- Job: the last tilting link of a robot's wrist. It holds the reducer that turns the tool, and the bevel gears that drive it.
- Origin: tilt axis (y, left) and tool axis (x, forward) cross there. In mm.
- Front: reducer, seat x = 185, bore Ø156 × 64 deep, 18 M6 on Ø174.
- Right: tilt reducer's output, Ø132, face y = −32; 12 M10 on Ø108, one dowel. The reducer's case, Ø160, reaches in to y = −39.
- Left: bearing Ø85 × 13 from y = 50, with a seal outside it.
- Input bearing Ø52 × 15 from x = 46. Mitre gears, back faces 44 from the origin, run in oil.
- Zero gauge's bracket: pad at (144, 107, 0). Zero pin at x = 150, right, its tip at y = −114.5. A 10 mm pin at x = 148, 38° above the left side, holds a hose union still.
- Room: left cheek at y = 75, out to a radius of 107 about the tilt axis; right cheek at y = −80, out to 100 and then bevelled at 45° to 107. Beyond them the fork is open to y = ±103; only the zero gauge's pad and the zero pin may stand wider, as they pass outside the fork. Radius 100 about the tilt axis at the rear.
- Load: 4,500 N along any side at x = 230.
- 500 a year.

The part is a drum across the tilt axis with a round nose on its front. I cast it in A356: it is light where mass loads every joint behind it, and the gear room comes from a core.

The drum has a radius of 92 mm, so it turns freely inside the 100 mm allowed. The nose widens to 96 mm. Round the 156 mm reducer bore that leaves an 18 mm wall, and the 18 screws on their 174 mm circle sit in its middle.

The left face stands at y = 72, 3 mm off the cheek. Inside, bearing seats are bored in steps from the nose and from both sides, each set-up located on the last, because the mitre gears mesh only if the two axes really cross.

The gears need little oil, so the room is small; the seal outside the left bearing closes it on that side. Two threaded bosses, above and below, take the filler and drain plugs. The gauge bracket's pad is cast on and milled; the two pins go straight into the nose.

CAD program (CadQuery, mm):

```python
"""Swivel housing."""

import math
import cadquery as cq

FLANGE_X = 230
LEAD_IN = 0.5
DRUM_Y, A5_SEAT_Y = 80, 98  # the right cheek holds the reducer
SWIVEL_R, SWIVEL_Y, NOSE_R, NOSE_X = 92, 72, 96, 185
HOSE_TURN = 38
TORQUE_PIN_Z = 82  # behind the flange
GAUGE_REACH = 72

A5_R, A5_OUT_R, A5_OUT_Z = 80, 66, 66
A6_R = 78
A5_OUTPUT_Y = A5_SEAT_Y - A5_OUT_Z
RIGHT_Y = -A5_OUTPUT_Y - 4
GAUGE_X, GAUGE_Y = FLANGE_X - 14 - GAUGE_REACH, 107
OIL_Y, OIL_Z = 15, SWIVEL_R + 1


def polar(r, angle):
    return (r * math.cos(math.radians(angle)), r * math.sin(math.radians(angle)))


def spin_x(points):
    """Revolves a half section (x, r) about the X axis."""
    return cq.Workplane("XY").polyline(points).close().revolve(360, (0, 0, 0), (1, 0, 0))


def spin_y(points):
    """Revolves a half section (r, y) about the Y axis."""
    return cq.Workplane("XY").polyline(points).close().revolve(360, (0, 0, 0), (0, 1, 0))


def drill(spots, d, depth, pilot, beyond=0, above=0):
    """Like holes that go into a face; the pilot drill runs on beyond their depth and leaves a conical tip."""
    section = [(0, above), (d / 2, above), (d / 2, -depth), (pilot / 2, -depth)]
    if beyond:
        section.append((pilot / 2, -depth - beyond))
    section.append((0, -depth - beyond - 0.3 * pilot))
    hole = cq.Workplane("XZ").polyline(section).close().revolve(360, (0, 0, 0), (0, 1, 0)).val()
    return spots.eachpoint(lambda loc: hole.moved(loc), True)


A5_BOLTS = [polar(54, post + 20 * (k - 2.5)) for post in (90, 270) for k in range(6)]

# Outside
room = A5_R + 3
left_clearance = (
    spin_y([(0, SWIVEL_Y), (110, SWIVEL_Y), (113, SWIVEL_Y + 40), (0, SWIVEL_Y + 40)])
    .edges("<Y")
    .fillet(2)
)
right_clearance = (
    spin_y(
        [
            (0, RIGHT_Y),
            (room, RIGHT_Y),
            (room + 1, 3 - DRUM_Y),
            (101, 3 - DRUM_Y),
            (125, -DRUM_Y - 21),
            (0, -DRUM_Y - 21),
        ]
    )
    .edges(">Y")
    .fillet(2)
)
drum = (
    cq.Workplane("XZ", origin=(0, SWIVEL_Y, 0))
    .circle(SWIVEL_R)
    .extrude(SWIVEL_Y - RIGHT_Y)
    .edges("<Y")
    .fillet(3)
    .edges(">Y")
    .fillet(5)
)
gauge_pad = (
    cq.Workplane("XZ", origin=(GAUGE_X + 7, GAUGE_Y, 0))
    .rect(34, 36)
    .extrude(16)
    .edges("|Y")
    .fillet(5)
)
oil_bosses = (
    cq.Workplane("XZ", origin=(0, OIL_Y, 0))
    .polyline(
        [
            (0, -OIL_Z),
            (13, -OIL_Z),
            (15.5, 5 - OIL_Z),
            (15.5, OIL_Z - 5),
            (13, OIL_Z),
            (0, OIL_Z),
        ]
    )
    .close()
    .revolve(360, (0, 0, 0), (0, 1, 0))
)
swivel = (
    spin_x([(0, 0), (0, SWIVEL_R - 3), (110, NOSE_R), (NOSE_X, NOSE_R), (NOSE_X, 0)])
    .cut(left_clearance)
    .cut(right_clearance)
    .union(drum)
    .union(gauge_pad)
    .union(oil_bosses)
)

# Cast rooms; the hub of the input bearings stands in the gear room
hub = cq.Workplane("YZ", origin=(42, 0, 0)).circle(38).extrude(38).edges("<X").fillet(3)
gear_room = (
    cq.Workplane("XZ", origin=(0, 34, 0))
    .circle(74)
    .extrude(33)
    .edges("<Y")
    .fillet(10)
    .edges(">Y")
    .fillet(10)
    .cut(hub)
)
hub_room = cq.Workplane("YZ", origin=(8, 0, 0)).circle(27).extrude(34).edges("<X").fillet(4)
nose_room = cq.Workplane("YZ", origin=(108, 0, 0)).circle(60).extrude(NOSE_X - 108).edges("<X").fillet(6)
swivel = swivel.cut(gear_room.union(hub_room)).cut(nose_room)

# Machined bores
nose_bore = spin_x(
    [
        (NOSE_X, 0),
        (NOSE_X, A6_R + LEAD_IN),
        (NOSE_X - LEAD_IN, A6_R),
        (NOSE_X - 64, A6_R),
        (NOSE_X - 64, 0),
    ]
)
input_bore = spin_x(
    [
        (108, 0),
        (108, 26.3 + LEAD_IN),
        (108 - LEAD_IN, 26.3),
        (64, 26.3),
        (64, 26),
        (41, 26),
        (41, 0),
    ]
)
right_bore = spin_y(
    [
        (0, RIGHT_Y),
        (A5_OUT_R + LEAD_IN, RIGHT_Y),
        (A5_OUT_R, RIGHT_Y + LEAD_IN),
        (A5_OUT_R, RIGHT_Y + 4),
        (0, RIGHT_Y + 4),
    ]
)
left_bore = spin_y(
    [
        (0, SWIVEL_Y),
        (42.5 + LEAD_IN, SWIVEL_Y),
        (42.5, SWIVEL_Y - LEAD_IN),
        (42.5, SWIVEL_Y - 22),
        (39, SWIVEL_Y - 22),
        (39, SWIVEL_Y - 28),
        (28, SWIVEL_Y - 28),
        (28, SWIVEL_Y - 60),
        (0, SWIVEL_Y - 60),
    ]
)
swivel = swivel.cut(nose_bore).cut(input_bore).cut(right_bore).cut(left_bore)

# Holes
nose_face = cq.Workplane("YZ", origin=(NOSE_X, 0, 0))
right_face = cq.Workplane("XZ", origin=(0, -A5_OUTPUT_Y, 0))
notch_face = cq.Workplane("XZ", origin=(150, -114.5, 0))
gauge_face = cq.Workplane("ZX", origin=(GAUGE_X, GAUGE_Y, 0))
pin_y, pin_z = polar(NOSE_R, HOSE_TURN)
torque_pin_face = cq.Workplane(
    cq.Plane((FLANGE_X - TORQUE_PIN_Z, pin_y, pin_z), (1, 0, 0), (0, pin_y, pin_z))
)
oil_1 = cq.Workplane("XY", origin=(0, OIL_Y, OIL_Z))
oil_2 = cq.Workplane("YX", origin=(0, OIL_Y, -OIL_Z))

swivel = (
    swivel.cut(drill(nose_face.polarArray(87, 90, 360, 18), 6, 15, 5, 3))
    .cut(drill(right_face.pushPoints(A5_BOLTS), 10, 21, 8.5, 4.5))
    .cut(drill(right_face.pushPoints([(-54, 0)]), 10, 13, 9.85))
    .cut(drill(notch_face.pushPoints([(0, 0)]), 10, 28, 9.85))
    .cut(drill(torque_pin_face.pushPoints([(0, 0)]), 10, 11, 9.85, above=1))
    .cut(drill(gauge_face.pushPoints([(-9, 0), (9, 0)]), 6, 12, 5, 3))
    .cut(drill(gauge_face.pushPoints([(-10, 15), (10, 15)]), 6, 11, 5.85))
    .cut(drill(oil_1.pushPoints([(0, 0)]), 14, 23, 12.5))
    .cut(drill(oil_2.pushPoints([(0, 0)]), 14, 23, 12.5))
)

result = swivel
```
